- Turns and carries the disc of a 150 mm vacuum valve. Positions run along the shaft from the bore's axis.
- Far bush: 12 bore, −90 (blind end) to −79. Near bush: 15 bore, 79 to 93.5.
- Two O-rings, 14.8 × 2.4, run on it at 97.5 and 108, in grooves 19 across. They and their sleeve slide on from the drive end.
- Two bearings, 15 bore, fill 124 to 138 between DIN 471 circlips.
- The disc's top face lies 4.5 below the axis, with five M5 threads at 30 pitch, centred; the washers are 9 across. The bore is 153 wide at the shaft.
- A stop arm (147 to 167) and a coupling (169 to 189), both 15 bore, share a 5 × 5 × 45 key.
- Loads: 1.8 kN across the disc, either way, with 45 N m at unseating; the drive is limited to 60.
- Vacuum and 150 °C up to the O-rings; no trapped air. 200 needed yearly.

Bending at the outermost disc screw governs. Each bush takes about 0.9 kN, at most 26 mm from that hole: 23 N m on about 117 mm³, or 200 MPa before torque and stress concentration. Soft 304 would yield, so the shaft is turned from cold-drawn 304 of 500 MPa yield, then stress relieved and ground.

- **Disc seat:** a flat 151 mm long, 4.5 below the axis and 12 wide.
- **Screw seats:** spot faces 5.8 above the axis, where the shaft is still 9.4 wide and carries the whole 9 mm washer.
- **Diameters:** 14.94 under bush and O-rings (15 percent squeeze), 15.00 at the bearings, 11.94 at the far journal.
- **Vents:** shallow flats on both journals let air out from behind the bushes. They face sideways when the valve is shut, away from the load.
- **Drive end:** one 45 mm keyway, 3 deep, serves arm and coupling. A 1 mm chamfer lets the O-rings slide on, greased, with the keyway and both circlip grooves taped over, as their edges would cut the rings.

The part in build123d (millimetres):

```python
"""Shaft."""

from build123d import *

CLEAR = {3: 3.4, 5: 5.5, 6: 6.6, 8: 9}
EDGE = 0.5
BORE = 150
DISC_DROP = 4.5  # shaft's axis to the disc
DISC_SCREWS = [30 * k for k in range(-2, 3)]
SHAFT_D, JOURNAL_D = 15, 12
RUN_FIT, SLIP_FIT = 0.06, 0.02
SPOT_D, SCREW_SEAT = 10, 5.8  # spot faces, and their height over the axis, where the shaft is wider than a washer
BUSH_X = 79
SHAFT_X = (-89, 189)
SHOULDER_X = -BUSH_X + 1  # shuts the far bush in
DISC_FLAT = BORE + 1
SLEEVE_X = 94
SLEEVE_L = 30
BLEED_DEEP = 0.5  # flats on the journals, square to the load, vent the rooms behind both bushes
BLEEDS = [(JOURNAL_D, SHAFT_X[0], SHOULDER_X), (SHAFT_D, BUSH_X - 2, SLEEVE_X)]
BEARING_W = 7
BEARING_X = SLEEVE_X + SLEEVE_L
CLIP_X = BEARING_X + 2 * BEARING_W
CLIP_GROOVE = 14.3
CLIP_SLOT = 1.1
KEY_W = 5
KEY_L = 45
KEY_X = 164.5
KEY_FLOOR = 4.5
UP, DOWN = (Align.CENTER, Align.CENTER, Align.MIN), (Align.CENTER, Align.CENTER, Align.MAX)

steps = [(JOURNAL_D - RUN_FIT, SHAFT_X[0], SHOULDER_X), (SHAFT_D - RUN_FIT, SHOULDER_X, BEARING_X - CLIP_SLOT),
         (CLIP_GROOVE, BEARING_X - CLIP_SLOT, CLIP_X + CLIP_SLOT), (SHAFT_D, BEARING_X, CLIP_X),
         (SHAFT_D - SLIP_FIT, CLIP_X + CLIP_SLOT, SHAFT_X[1])]
with BuildPart() as shaft:
    for d, start, end in steps:
        with Locations(Plane.YZ.offset(start)):
            Cylinder(d / 2, end - start, align=UP)
    rims = shaft.edges().filter_by(GeomType.CIRCLE).sort_by(Axis.X)
    chamfer([rims[0], rims[-1]], 2 * EDGE)
    with Locations((0, 0, -DISC_DROP)):
        Box(DISC_FLAT, SHAFT_D, SHAFT_D, align=DOWN, mode=Mode.SUBTRACT)
    for d, start, end in BLEEDS:
        with Locations((start, d / 2 - BLEED_DEEP)):
            Box(end - start, d, d, align=(Align.MIN, Align.MIN, Align.CENTER), mode=Mode.SUBTRACT)
    with BuildSketch(Plane((KEY_X, 0, -KEY_FLOOR))):
        SlotOverall(KEY_L, KEY_W)
    extrude(amount=-KEY_W, mode=Mode.SUBTRACT)
    with Locations([(x, 0, SHAFT_D / 2) for x in DISC_SCREWS]):
        CounterBoreHole(CLEAR[5] / 2, SPOT_D / 2, SHAFT_D / 2 - SCREW_SEAT)

result = shaft.part
```
